- Hand grip and pressure end of an M24 prop screw that holds up a raised steel arm.
- The screw ends in a shoulder, 20 across its flat, and a spigot 15.96 in diameter and 11 long. The spigot has an M8 thread in its end.
- An M8 × 20 hexagon screw, 13 across flats, goes into that thread. Its head is the contact that meets the stop.
- The push is 6 kN, from the hexagon head to the shoulder.
- The operator spins it about 21 turns by hand, and it must not slip round on the spigot.
- The axis runs 40 mm from the arm's face. On its way to the stop the head passes over the end of the hinge pin, 25 in diameter, which stands 16 mm out from the plane of that face; the pin's axis lies 22 mm to the side of the screw's.
- Oily hands, coolant; 25 a year.

The load has to pass from the small hexagon to the screw's shoulder without resting on the spigot's end. The bore is therefore 16 in diameter and 12 deep for an 11 mm spigot, which leaves 1 mm free, and the head's rim sits on the shoulder.

- A 4 mm floor remains under the hexagon, with a 9 mm hole for the M8 screw. Its shear round the hexagon is 6,000/(π × 13 × 4) = 37 MPa, and the shoulder bears 6,000/113 = 53 MPa. C45 takes both as it comes.
- The outside is 46 × 16, a fair grip for fingers, and clears the arm's face by 17 mm and the hinge pin's end by 3 mm. Its edges are broken by 1 mm.
- A radial M5 thread, 9 mm from the face under the hexagon, takes a set screw that grips the spigot and stops it turning.

It is turned and bored, then cross-drilled and tapped.

CAD program (build123d, mm):

```python
"""Round head."""

from build123d import *

HEAD_D = 46
HEAD_T = 16
HEAD_SET_AT = 9
SPIGOT_D, SPIGOT_L, BUTTON = 16, 12, (8, 20)
EDGE = 1
SET_SCREW = (5, 10)  # of the round head
CLEAR = {8: 9, 10: 11, 12: 13.5, 20: 22}
ON_Z = (Align.CENTER, Align.CENTER, Align.MIN)
ALONG_X = Rot(0, 90, 0)

with BuildPart() as head:
    Cylinder(HEAD_D / 2, HEAD_T, align=ON_Z)
    chamfer(head.edges().filter_by(GeomType.CIRCLE), EDGE)
    with Locations((0, 0, HEAD_T)):
        CounterBoreHole(CLEAR[BUTTON[0]] / 2, SPIGOT_D / 2, SPIGOT_L)
    with Locations(Pos(0, 0, HEAD_SET_AT) * ALONG_X):
        Cylinder(SET_SCREW[0] / 2, HEAD_D, align=ON_Z, mode=Mode.SUBTRACT)

result = head.part
```
